A rubber track returns over the top of its frame and needs something to lie on when it sags. Design that support; 120 a year.

Datum: midway between two cross ribs, at the height of their tops. x runs along the track.
- The ribs are 12 mm thick, at x = -100 and +100.
- The taut track's inner face passes 27 mm above the datum at x = -190 and 31 mm at x = +190.
- Two rows of guide teeth hang 22 mm down from that face, with a 24 mm gap between the rows. They must not touch the ribs when the track rests on the support.
- Between the rows the track has an opening for a sprocket tooth every 72 mm, 40 mm long and 23 mm wide.
- A reamer passes straight across at x = -10, height 0, and needs a clear way of 30 mm diameter.
- The upper run weighs 80 N; allow three times that for jolts.
- Mud and grit are constant.

The support has to run between the tooth rows and be taller than the teeth. A plain bar on edge does both. It is laser-cut from 16 mm S235 plate, which leaves 4 mm to the teeth on each side.

It is 25 mm high. A resting track then holds its 22 mm teeth 3 mm above the ribs, and a taut track clears the bar by 2 mm at the front and about 6 mm at the rear. The bar is 380 mm long and overhangs both ribs.

Both upper corners are rounded to a 20 mm radius. Square ends would be a fault: the 16 mm bar fits into the track's 23 mm wide openings, so a slack track that dips beyond an end could hook on it and tear. On the curve, the edge of an opening slides up on to the bar instead. The laser cuts the corners in the same pass.

The reamer's way crosses at the bar's lower edge, so the laser cuts a half-round of 15 mm radius there. That leaves 10 mm of height. With 240 N in the middle of the 200 mm span, the moment is 12 Nm and the stress 12,000 / 267 = 45 MPa, well inside S235.

The model, in build123d:

```python
"""Slide rail."""

from build123d import *

BEAM_TOP = 181
RIB_X = (-200, 0)
RIB_H = 18
SLIDE_RAIL = (380, 16, 25)
RAIL_END_R = 20  # leads a slack track on to the rail, which fits into its openings
REAMER_WAY = 30
RAM_BASE = (-110, 199)


def holes(d, *points):
    """Round holes in the sketch at hand."""
    with Locations(*points):
        Circle(d / 2, mode=Mode.SUBTRACT)


length, width, height = SLIDE_RAIL  # carries the track's upper run
with BuildPart() as rail:
    with BuildSketch(Plane.XZ):
        Rectangle(length, height, align=(Align.CENTER, Align.MIN))
        holes(REAMER_WAY, (RAM_BASE[0] - sum(RIB_X) / 2, RAM_BASE[1] - BEAM_TOP - RIB_H))
    extrude(amount=width / 2, both=True)
    fillet(rail.edges().filter_by(Axis.Y).group_by(Axis.Z)[-1], RAIL_END_R)

result = rail.part
```
